To set a belt, the fitter turns an M4 screw that pushes the idler's plate away from the motor. Design the fixed block in which that screw turns. A machine has six, so we need 1,800 a year.

Measure from the idler's axis, with the motor toward -x. The block stands on an 8 mm aluminium wall that may be drilled and tapped. The idler's plate lies on the same wall, 10 thick and 42 wide. Its near edge is at x = -35 when the belt is tight and moves between -42 and -33. The screw, 20 long, must meet that edge at half its thickness, 5 off the wall. It pushes with 76 N when the belt is set, and may see 400 N if a slide jams. Everything is reached from the block's side of the wall. Keep within x = -54 and -42.

At 1,800 a year the cheapest shape is a piece of standard bar. I take 10 mm square 6061-T6, sawn 30 long, and drill and tap it in a jig. No face needs milling.

It lies across the belt's direction from x = -52 to -42, where the idler's plate just meets it when fully backed off. Since the bar is as thick as that plate, a thread through its middle meets the edge at half thickness.

The M4 thread runs through all 10 mm, two and a half times its diameter, ample for 400 N in aluminium. Two 4.5 holes, 19 apart, take M4 screws into the wall. They leave 5.25 of metal to the thread between them. A jam tips the block with 400 x 5 = 2,000 N mm. Two screws at 2.5 kN resist with 5,000 x 5 = 25,000 N mm about its edge.

The part in CadQuery (millimetres):

```python
"""Jack block. Its screw pushes the tensioner, which is the idler's plate, away from the motor.

The wall's face is z = 0 and z points into the wall, so the block lies from z = -10 to 0.
"""

import cadquery as cq

TENSIONER_T = 10
JACK_X, JACK_HALF = (-52, -42), 15
CLEAR = {3: 3.4, 4: 4.5, 5: 5.5, 6: 6.6, 8: 9}
JACK_BLOCK_SCREWS = 4
JACK_SCREW = 4

jack = (
    cq.Workplane("XY", origin=(sum(JACK_X) / 2, 0, -TENSIONER_T))
    .box(JACK_X[1] - JACK_X[0], 2 * JACK_HALF, TENSIONER_T, centered=(True, True, False))
    # Clearance holes
    .faces(">Z")
    .workplane()
    .pushPoints([(0, -9.5), (0, 9.5)])
    .hole(CLEAR[JACK_BLOCK_SCREWS])
    # Tapped hole through the block
    .faces(">X")
    .workplane(centerOption="CenterOfBoundBox")
    .hole(JACK_SCREW)
)

result = jack
```
